Two AAA cells in a hand-held device each need a terminal at one end of a plastic bay, and the same piece should serve as plus and as minus: 400,000 a year for 200,000 devices. It is pushed from above into a slot 10.2 mm wide and 9.6 mm deep, which is 0.5 mm across at the bottom and 0.7 mm at the top. The cell's axis lies 4 mm above the slot's bottom. On one side a cell's 3.7 mm pip presses on the piece with 5 N; on the other a coil spring with a 5 mm bore is soldered to it. A 1 mm insulated lead is soldered on above the slot. Current stays under 0.1 A, in dry office air.

The coil does the springing, so this can be a plain stamped plate: 0.5 mm DC01 steel, nickel plated for a clean contact and easy soldering.

The plate is 10 mm wide and 9 mm high, to drop into its slot with 0.2 mm play. A barb on each edge reaches beyond the slot's side and bites about 0.2 mm into the plastic, so no screw or glue is needed.

A flat-topped dome stands 0.8 mm out, 4 mm above the lower edge, on the cell's axis. Its 3.2 mm top meets the pip, and its 4.8 mm foot centres the spring's 5 mm bore, so one shape serves both poles. A tag 3.5 mm wide rises to 13 mm, clear of the slot, with a 1.2 mm hole for the lead. Corners are rounded to 0.25 mm.

The part in CadQuery (millimetres):

```python
"""End contact."""

from math import pi, tan
import cadquery as cq

PLAY = 0.2
CELL_Y = 5.7
CELL_Z = 7.4
PLATE_T = 0.5
PLATE_H = 9
PLATE_R = 0.25
PLATE_BITE = 0.25
DIVIDER = 1.2
TAG_W, TAG_H, TAG_HOLE, TAG_HOLE_Y, DOME_D, DOME_H = 3.5, 13, 1.2, 11.2, 3.2, 0.8
LEDGE = 3.4
END_W = 2 * CELL_Y - DIVIDER


def contact_corners(width):
    """A plate for a slot of this width, with a barb on each edge that bites into the plastic."""
    edge = (width - PLAY) / 2
    right = [
        (edge, 0),
        (edge, 4),
        (width / 2 + PLATE_BITE, 6),
        (edge, 6.4),
        (edge, PLATE_H),
        (TAG_W / 2, PLATE_H),
        (TAG_W / 2, TAG_H),
    ]
    return right + [(-x, y) for x, y in reversed(right)]


def dome(depth):
    """The flat-topped dome of a contact, at a depth under its face. A cell's pip bears on it, or its spring is centred by it."""
    r = DOME_D / 2 - depth * tan(pi / 8)
    return cq.Workplane(
        obj=cq.Solid.makeCone(r + DOME_H, r, DOME_H, pnt=cq.Vector(0, CELL_Z - LEDGE, PLATE_T - depth))
    )


plate = (
    cq.Workplane("XY")
    .polyline(contact_corners(END_W))
    .close()
    .extrude(PLATE_T)
    .edges("|Z")
    .fillet(PLATE_R)
    .union(dome(0))
    .cut(dome(PLATE_T))
    .faces("<Z")
    .workplane(origin=(0, TAG_HOLE_Y, 0))
    .hole(TAG_HOLE)
)

result = plate
```
